A plunger stops the gate of a vacuum valve level with its port, and the gate then moves 4.2 mm forward to its seat. We need the post that ties the two together: fixed in the gate, sliding in the plunger.

Datum is the gate's back face, with the valve shut. The gate has a blind hole there, 12 mm across and 17.5 mm deep. The plunger is a 30 mm round bar across the post's path, its axis 22 mm from the datum, with a bronze bush of 12 mm bore and 12 mm length centred on that axis. The plunger comes 4.2 mm nearer when the gate is back.

The post takes 2.7 kN sideways at the bush. It must not work out of the gate in repeated 150 °C bakes, nor trap gas. 50 a year.

At the gate's face the post bends with 2.7 kN × 22 mm = 60 N·m, which is about 355 MPa in a 12 mm section. Annealed 304 would bend, so the post is 17-4PH, turned, aged and ground.

The fixed end is 12.04 mm, a press fit, and goes 16 mm into the hole. The sliding end is 11.95 mm and stands 30 mm out. Shut, it passes right through the bush. 

Between the two is an 18 mm ring, 2 mm thick, which sits on the gate. If baking loosens the press fit, the ring meets the plunger before the post can leave its hole. It fits because the plunger's surface comes no nearer than 2.9 mm.

A 4 mm hole right through vents the bottom of the blind hole.

CAD program (OpenSCAD, mm):

```openscad
// Gate post.

$fn = 96;

PIN = 12;
PIN_PLAY = 0.05;
HEAD_D = 18;
POST_L = 46;
POST_DEPTH = 16;
POST_PRESS = 0.04;
POST_VENT = 4;
POST_RING = 2;
CHAMFER = 1;

press_r = (PIN + POST_PRESS) / 2;
pin_r = (PIN - PIN_PLAY) / 2;
top = POST_L - POST_DEPTH;

rotate_extrude()
    polygon([
        [POST_VENT / 2, -POST_DEPTH],
        [press_r - CHAMFER, -POST_DEPTH],
        [press_r, -POST_DEPTH + CHAMFER],
        [press_r, 0],
        // trapped between gate and plunger, so a bake can't free the post
        [HEAD_D / 2, 0],
        [HEAD_D / 2, POST_RING],
        [pin_r, POST_RING],
        [pin_r, top - CHAMFER],
        [pin_r - CHAMFER, top],
        [POST_VENT / 2, top]
    ]);
```
